Inside each hollow plastic arm of a waitress figure, one member must carry the tray's load from the hand to the shoulder. The datum is the middle of the shoulder plate.

- Shoulder plate: upright, 64 mm front to back and 50 mm high. The member is welded along its outer face.
- Hand plate: level, 35 mm wide and 102 mm long, its middle 280 mm ahead and its underside 158 mm below the datum. It is welded on top of the member.
- The sleeve hangs straight down to an elbow, then rises forward at 36 degrees. The two centre lines meet 329 mm below the datum. Its inside reaches 350 mm down and is about 50 mm high near the wrist.
- Two plastic supports fork over the forearm, 95 and 235 mm from that meeting point, and need it straight there.
- Worst load: 75 N, 270 mm ahead.
- 400 a year.

The whole upper arm feels 75 N x 270 mm = 20 N m. A round steel tube, 19.05 mm across with a 2.4 mm wall, has a section modulus of 466 mm3, so it sees 43 MPa against a yield of 235. S235 welds easily to both plates.

One bent tube avoids welded corners at the elbow and wrist. Both bends lie in one plane and share a 40 mm radius, so one die makes them: 126 degrees at the elbow and 36 at the wrist.

The elbow's bend cuts its corner. The tube's lowest point is 300 mm below the datum, well inside the sleeve. Between the bends 182 mm stay straight, and both supports sit there.

The upper end stands 23 mm above the datum, almost level with the plate's top edge, which gives a long weld. The last 50 mm run level under the hand plate.

The part in build123d (millimetres):

```python
"""Arm tube. Heights are from the floor: the middle of the shoulder plate lies at y = 0, z = 1174. Forward is -y, and the tube's centre line lies in x = 0."""

import math
from build123d import *

ARM_TUBE, ARM_TUBE_WALL, ARM_BEND_R = 19.05, 2.4, 40
ARM_TOP, ELBOW_Z, WRIST_Z, FOREARM_RISE, ARM_END = 1197, 845, 1006, 36, -285  # the tube's centre line


def tan(degrees):
    return math.tan(math.radians(degrees))


ARM_LINE = [(0, 0, ARM_TOP), (0, 0, ELBOW_Z), (0, -(WRIST_Z - ELBOW_Z) / tan(FOREARM_RISE), WRIST_Z), (0, ARM_END, WRIST_Z)]

with BuildPart() as tube:
    with BuildLine():
        FilletPolyline(*ARM_LINE, radius=ARM_BEND_R)
    with BuildSketch(Plane.XY.offset(ARM_TOP)):
        Circle(ARM_TUBE / 2)
        Circle(ARM_TUBE / 2 - ARM_TUBE_WALL, mode=Mode.SUBTRACT)
    sweep()

result = tube.part
```
